A curved steel strip carries the brake magnets beside a flywheel. It swings about one end, and at its free end it needs a seat that holds an 8 mm steel pin, 70 mm long, firmly and parallel to the flywheel's axis. The strip is 26 mm wide, and the pin's axis must lie 6 mm outside its outer face. Measured from the strip's middle, fixed plates stand 16 mm away on each side, and the pin runs through slots in them. A spring pulls on the pin at 28 mm and a cable, with about 35 N, at 46 mm. One goes into each of 20,000 machines a year, used indoors.

A short piece of tube does the whole job. At 12 mm outside it touches the strip along a line and puts the pin's axis the required 6 mm away, with no fixture setting that height.

It is mild steel S235, so it welds to the strip. At 26 mm long it matches the strip's width, so the weld can run right across, and 3 mm stays free to each plate.

The finished wall is 2 mm, which leaves an 8 mm bore, reamed so that the pin presses in and stays put. The cable pulls 33 mm beyond the tube's end, a moment of about 35 x 33 = 1,200 N mm, which the 26 mm long bore holds easily.

The tube is sawn from 12 x 2.5 mm stock, tumbled and welded to the strip. Only then is its 7 mm bore drilled out to 7.8 mm and reamed to 8 mm, because the weld's heat pulls the bore out of round and the reamer needs metal to cut all round. Tube and strip are then zinc plated together, with the bore masked to keep its fit.

CAD program (CadQuery, mm):

```python
"""Brake tip."""

import cadquery as cq

FLY_HALF = 13
BRAKE_BOSS = 12
TIP_TUBE = (BRAKE_BOSS, 2)

size = TIP_TUBE
start = -FLY_HALF
end = FLY_HALF

result = (
    cq.Workplane("XY")
    .workplane(offset=start)
    .circle(size[0] / 2)
    .circle(size[0] / 2 - size[1])
    .extrude(end - start)
)
```
